Six of these hold the two main plates of a 70 kg indoor robot apart, and carry wheel loads from the lower plate to the upper.
- Gap between the plates: 152 mm.
- Lower plate 3 mm thick, upper plate 6 mm. Each has a 6.6 mm hole on the post's axis, open from outside.
- Load: 400 N along the axis when a wheel hits a bump, and 30 N sideways between the plates.
- The nearest neighbour stands 10 mm from the axis.
- Either plate must come off without disturbing the other.
- Dry indoor air.
- 900 a year.

The plates must stay parallel, so the length matters most, and a lathe faces both ends of a bar square to its axis. I choose 6061-T6 bar, 14 mm across. That leaves 3 mm to the nearest neighbour and a 4 mm wall round an M6 thread.

Each end gets its own blind M6 thread, so either plate can be unscrewed alone. The threads are 16 mm deep. An M6 × 16 screw enters 13 mm through the thin plate and 10 mm through the thick one.

Held at both ends, the post bends under 30 N × 76 mm = 2.3 N m. At the threaded section, with 260 mm³, that is 9 MPa. The 400 N adds 3 MPa. Small 0.5 mm chamfers keep burrs off the seats.

The model, in CadQuery:

```python
"""Post."""

import math
import cadquery as cq


def tan(angle):
    return math.tan(math.radians(angle))


POST_D = 14
POST_L = 152
POST_THREAD = 16


def turned(*points):
    """The solid turned about Z from a half section through (diameter, z) points."""
    section = cq.Workplane("XZ").polyline([(d / 2, z) for d, z in points]).close()
    return section.revolve(360, (0, 0, 0), (0, 1, 0))


def tap_hole(d, pitch, depth):
    """A blind thread, its core hole three pitches deeper, and the drill's point."""
    core, floor = round(d - pitch, 1), depth + 3 * pitch
    return turned((0, 0), (d, 0), (d, depth), (core, depth), (core, floor), (0, floor + core / 2 * tan(31)))


d = POST_D
length = POST_L

end = tap_hole(6, 1, POST_THREAD)

result = (
    cq.Workplane("XY")
    .circle(d / 2)
    .extrude(length)
    .edges("%CIRCLE")
    .chamfer(0.5)
    .cut(end)
    .cut(end.mirror("XY", (0, 0, length / 2)))
)
```
